- In a mill's vertical screw drive, this piece centres the motor mount on the bearing housing below and holds the bearings' outer rings down.
- Datum: the mount's underside, on the screw's axis; depths downward.
- Mount: 31 mm bore, open upward, its edge broken by 0.5.
- Housing: starts 0.3 deep; 34 mm bore to 16 deep, then a 28 mm bore. Its screws pull it upward.
- Bearing pair, 12 × 28, from 17 deep.
- Turning inside: a 25 mm coupling hub to 7 deep; a 19 mm lock nut from 9 to 17 deep.
- Keys must reach the hub's clamp screw, 3 deep and 8 beside the axis, and the nut's set screw, 13 deep, both from the same side.
- Upward thrust: 2,300 N peak. 200 a year.

Two bores must share one axis and the bearing rings need a stop, so one turned piece does both. I make it from 6061-T6 bar and anodise it; it is 20 mm long.

A 30.94 mm spigot enters the mount by 3 mm, and a 33.94 mm body fills the housing's bore, each with 0.06 mm of play. The 17 mm from the shoulder to the nose's end closes against the bearings before the housing can touch the mount.

The nose is 27.6 mm outside and 23 mm inside, so it presses on the outer ring only and clears the lock nut by 2 mm. Above, the bore opens to 27 mm for the coupling. The smallest contact is the shoulder, about 94 mm² round the mount's broken edge, less the key slot: 2,300 / 94 = 24 MPa, plus the screws' clamping.

A slot 6 mm wide and a 5 mm hole let the two keys through. They are milled after turning.

The part in OpenSCAD (millimetres):

```openscad
// Y bearing sleeve. Centres the mount on the housing and clamps the outer rings.
//
// z points down from the mount's top face, so the mount's underside lies at z = 25.

$fn = 96;

LEAD_IN = 0.5;
COUPLING_AT = 2;
HUB_L = 11;
JAW_L = 8;
// of a hub's screw, from the axis and from the jaws
CLAMP_SCREW_X = 8;
CLAMP_SCREW_Z = 7;
COUPLING_ROOM = 31;
KEY_SLOT = 6;
KEY_SLOT_END = COUPLING_AT + HUB_L + JAW_L + CLAMP_SCREW_Z + KEY_SLOT / 2;
CAP_AT = 36;
CAP_T = 5;
FIXED_AT = CAP_AT + CAP_T;
THRUST_AT = FIXED_AT + 1;  // where the first angular-contact bearing begins
LIFT_LOCK_NUT = [12, 19, 8];
MOUNT_H = 25;
MOUNT_D = 41;
SLEEVE_D = 34;
SLEEVE_PILOT = 3;
LOCK_HOLE = 5;
LIFT_BEARING = [12, 28, 8];

LOCK_KEY_Z = THRUST_AT - LIFT_LOCK_NUT[2] / 2;  // the way to the set screw of the Y screw's lock nut

// Outline points of a shaft's end at z, with its lead-in; way is +1 where the shaft goes on toward +z.
function spigot(d, z, way) =
    let (end = [d / 2 - LEAD_IN, z], side = [d / 2, z + way * LEAD_IN])
    way > 0 ? [end, side] : [side, end];

// Let a straight key through to the clamp screw of the Y screw's hub and to the set screw of its lock nut
module key_ways() {
    translate([-CLAMP_SCREW_X - KEY_SLOT / 2, 0, 0])
        cube([KEY_SLOT, MOUNT_D, KEY_SLOT_END]);
    translate([0, 0, LOCK_KEY_Z])
        rotate([-90, 0, 0])
            cylinder(d = LOCK_HOLE, h = MOUNT_D / 2);
}

Y_SLEEVE_OUTLINE = concat(
    [[13.5, MOUNT_H - SLEEVE_PILOT]],
    spigot(COUPLING_ROOM - 0.06, MOUNT_H - SLEEVE_PILOT, 1),
    [[(COUPLING_ROOM - 0.06) / 2, MOUNT_H],
     [(SLEEVE_D - 0.06) / 2, MOUNT_H]],
    spigot(SLEEVE_D - 0.06, FIXED_AT - 1, -1),
    [[LIFT_BEARING[1] / 2 - 0.2, FIXED_AT - 1],
     [LIFT_BEARING[1] / 2 - 0.2, THRUST_AT],
     [11.5, THRUST_AT],
     [11.5, 34],
     [13.5, 34]]
);

difference() {
    rotate_extrude() polygon(Y_SLEEVE_OUTLINE);
    key_ways();
}
```
